Design the bracket that ties a ball nut to the cross bar of a router's gantry, 300 a year. The nut has a 28 mm body 40 mm long and a 48 mm flange cut to 40 mm across its flats, with six M5 screws on a 38 mm circle at 0, 45, 135, 180, 225 and 315°. The screw's axis lies 47 mm above the bar. Four M5 screws come up through the bar, 40 mm apart across the axis and 24 mm along it.

The bracket travels through a tunnel in the bed that is about 80 mm wide, with its roof 27 mm above the axis. It passes on 700 N along the screw in normal running and 1050 N at peak, in either direction.

The peak force acts 47 mm above the seat and tips the bracket with 49 N m. I make it a solid block, 52 × 69 × 40 mm, milled from 6061 bar. At its foot the bending stress is 49,000 / (52 × 40² / 6) = 3.5 MPa, so it adds little give to the drive.

About the block's edge, the farther pair of M5 screws holds that moment with some 730 N each. All threads are 12 mm deep.

The bore takes the nut's body over its full 40 mm. The block rises 22 mm above the axis, which covers the flange's flats and stays 5 mm below the tunnel's roof. The 52 mm width leaves 4.5 mm of metal outside the two nut threads at the sides.

The model, in CadQuery:

```python
"""Y nut housing, drawn upside down: the screw's axis is Z, the nut's flange lies against z = 0, and +Y points down to the bar, whose seat is at y = 47."""

import math
import cadquery as cq

PITCH = {3: 0.5, 4: 0.7, 5: 0.8, 6: 1, 8: 1.25, 16: 2}
LEAD_IN = 0.5  # chamfer on bores and spigots
RAIL_DROP = 36
Y_SCREW_DROP = 50
NUT_D = 28
NUT_L = 40
NUT_PCD = 38
NUT_ANGLES = (0, 45, 135, 180, 225, 315)
HOUSING_W, HOUSING_CROWN, HOUSING_HOLES = 52, 22, (40, 24)
CROSS_TOP = -61


def ring(d, angles):
    return [(d / 2 * math.cos(math.radians(a)), d / 2 * math.sin(math.radians(a))) for a in angles]


Y_HOUSING_H = RAIL_DROP - Y_SCREW_DROP - CROSS_TOP


def tapped(m, depth, points):
    """Tapped holes with their tap drill's run-out, from the points along the workplane's normal."""
    thread = points.circle(m / 2).extrude(depth)
    drill = points.circle((m - PITCH[m]) / 2).extrude(depth + 3 * PITCH[m])
    return thread.union(drill)


NUT_POINTS = ring(NUT_PCD, NUT_ANGLES)

height = Y_HOUSING_H

housing = (
    cq.Workplane("XY", origin=(0, -HOUSING_CROWN, 0))
    .box(HOUSING_W, height + HOUSING_CROWN, NUT_L, centered=(True, False, False))
    .faces("<Z")
    .workplane(origin=(0, 0, 0))
    .hole(NUT_D)
    .faces("<Z")
    .edges("%CIRCLE")
    .chamfer(LEAD_IN)
)

nut_face = cq.Workplane("XY").pushPoints(NUT_POINTS)
seat = cq.Workplane("XZ", origin=(0, height, NUT_L / 2)).rarray(*HOUSING_HOLES, 2, 2)

result = housing.cut(tapped(5, 12, nut_face)).cut(tapped(5, 12, seat))
```
